Insulate a motor's coils from the steel teeth they are wound on, and from each other.

- Twelve separate teeth are wound and then closed to a ring. Two liners per tooth, one each side: 72,000 a year.
- The tooth is 4.4 mm wide and 25 mm long along the motor. Its slot runs from radius 17.25 mm at the shoe to 24.6 mm at the yoke.
- The next tooth's half of the slot begins on a plane at 15 degrees from this tooth's middle.
- Moulded plastic saddles insulate the tooth's two ends, and carry the coil across them.
- The coil is of 0.98 mm enamelled wire. Its tightest turn is centred 19.93 mm out along the tooth and 4.58 mm from its middle.
- Supply up to 60 V; the slot warms to about 100 °C.
- The liner must not hinder the winding.

At 60 V the film has to resist scraping more than voltage, and every tenth of thickness costs copper. The tightest turn lies 0.73 mm from the slot's middle plane; less half a wire, 0.24 mm is left. Polyester film of 0.125 mm fits with 0.12 mm to spare and bears 100 °C.

One strip, 25 mm long like the tooth, reaches from saddle to saddle. It is cut flat and folded hot. It has four faces: a lip that covers the shoe out to 3.3 mm from the tooth's middle, the flank, the slot's bottom, and a flap along the middle plane. The flap is held open while the coil is wound, then laid over it. It reaches in to a radius of 18 mm, past the coil's outer layers, so two films part neighbouring coils. Bends have an inside radius of 0.2 mm so that the film doesn't crack. The coil traps it, and it needs no glue.

The model, in CadQuery:

```python
"""Slot liner."""

import math
import cadquery as cq

SLOTS = 12
SHEET_T = 0.5
SHEETS = 50
STACK = SHEETS * SHEET_T
TOOTH_W = 4.4
SLOT_TOP = 17.25  # measured along a tooth
SLOT_BOTTOM = 24.6
LINER_T = 0.125
LINER_BEND_R = 0.2
LINER_LIP = 1.1  # on the tooth's shoe
LINER_FLAP_END = 18  # the flap parts the coil from the next one, in to this radius


def slope(degrees):
    return math.tan(math.radians(degrees))


def turned(point, degrees):
    x, y = point
    c, s = math.cos(math.radians(degrees)), math.sin(math.radians(degrees))
    return x * c - y * s, x * s + y * c


def outline(points):
    """A closed outline through (u, v) or (u, v, corner radius)."""
    corners = [p[:2] for p in points]
    sketch = cq.Sketch().polygon(corners + corners[:1])
    for u, v, radius in (p for p in points if len(p) == 3):
        sketch = sketch.reset().vertices(cq.selectors.NearestToPointSelector((u, v, 0))).fillet(radius)
    return sketch.reset()


HALF_SLOT = 180 / SLOTS


def beside_middle(x, gap):
    """The point at x along a tooth that lies this far short of the slot's middle."""
    return x, x * slope(HALF_SLOT) - gap / math.cos(math.radians(HALF_SLOT))


def liner_corners(inset):
    """The liner's face, that far off its outside: lip, flank, bottom and flap."""
    top, bottom, flank = SLOT_TOP + inset, SLOT_BOTTOM - inset, TOOTH_W / 2 + inset
    bends = [(top, flank), (bottom, flank), beside_middle(bottom, inset)]
    return [(top, TOOTH_W / 2 + LINER_LIP), *[(*p, LINER_BEND_R + LINER_T - inset) for p in bends], turned((LINER_FLAP_END, -inset), HALF_SLOT)]


def make_slot_liner():
    """Lines half a slot. Its flap is held open for winding, and then lies between this coil and the next."""
    profile = outline(liner_corners(0) + liner_corners(LINER_T)[::-1])
    return cq.Workplane("XY").placeSketch(profile).extrude(STACK)


result = make_slot_liner()
```
